A child's walking frame stands on two low rails, each with a castor at both ends and an upright column between them. This is the left rail; 100 are needed a year.

Distances are from the column's axis, forward negative.

- Column block: clamps the rail from -36 to 36 mm in a 28.8 mm bore, with one M6 bolt at 0 that enters horizontally from the frame's outer side.
- Castor mounts: 28.8 mm sockets, open from -270 and 110 mm, with floors at -300 and 140 mm. Each has two M5 bolts from above, at -291 and -278, and at 118 and 131 mm.
- Each bolt's head bears on a sleeve that reaches the inside of the rail's far wall: 9.525 mm diameter for M6, 7.938 mm for M5.
- Load: up to 340 N upward at the front wheel, 350 mm ahead of the column.
- Indoors, in sight, and wiped clean.

The worst bending is at the block's front face: 340 N × 0.314 m = 107 N m. A 28.575 mm tube with a 1.5 mm wall has a section modulus of 821 mm³, so it sees 130 MPa, which stainless 304 bears. It also fits the 28.8 mm bores as bought, and polished it needs no coating to chip at the sockets.

The tube is sawn to 440 mm, which fills both sockets to their floors, and cross-drilled in a jig. It may come out 0.5 mm short but not long: M5 bolts in 5.3 mm holes forgive only 0.15 mm. Every bolt crosses two different holes. The near wall has 9.7 or 8.1 mm, to pass the sleeve; the far wall has 6.3 or 5.3 mm, close round the bolt, so that the rail cannot turn.

The M6 hole lies at mid-height, where bending stress is lowest. Its wide side faces outward, which makes this rail left-handed. The M5 holes do cut the top and bottom of the tube, but they lie inside the sockets, where the bending is much smaller.

The model, in CadQuery:

```python
"""Left base rail."""

import cadquery as cq

SNUG = {5: 5.3, 6: 6.3}  # for bolts that keep a tube from turning
TUBE_D = 28.575
TUBE_WALL = 1.5
SLEEVE_HOLE = {5: 8.1, 6: 9.7}
CASTOR_X = (-310, 150)  # the castors' stems; with a 35 kg child the frame tips forward at about 9 degrees in gait: it is for level floors, with a helper holding its push handle
MOUNT_MOUTH = 40
MOUNT_SOCKET = 30
MOUNT_SCREWS = (19, 32)  # from the stem
RAIL_ENDS = (CASTOR_X[0] + MOUNT_MOUTH - MOUNT_SOCKET, CASTOR_X[1] - MOUNT_MOUTH + MOUNT_SOCKET)

RAIL_HOLES = [x for s in MOUNT_SCREWS for x in (CASTOR_X[0] + s, CASTOR_X[1] - s)]


def sleeved_holes(tube, m, d, plane, places):
    """Across a tube, from places on its axis: the near wall passes the bolt's sleeve, the far wall the bolt."""
    holes = cq.Workplane(plane).pushPoints(places)
    near = holes.circle(SLEEVE_HOLE[m] / 2).extrude(d)
    far = holes.circle(SNUG[m] / 2).extrude(-d)
    return tube.cut(near).cut(far)


rail = (
    cq.Workplane("YZ", origin=(RAIL_ENDS[0], 0, 0))
    .circle(TUBE_D / 2)
    .circle(TUBE_D / 2 - TUBE_WALL)
    .extrude(RAIL_ENDS[1] - RAIL_ENDS[0])
)
rail = sleeved_holes(rail, 6, TUBE_D, "XZ", [(0, 0)])
rail = sleeved_holes(rail, 5, TUBE_D, "XY", [(x, 0) for x in RAIL_HOLES])

result = rail
```
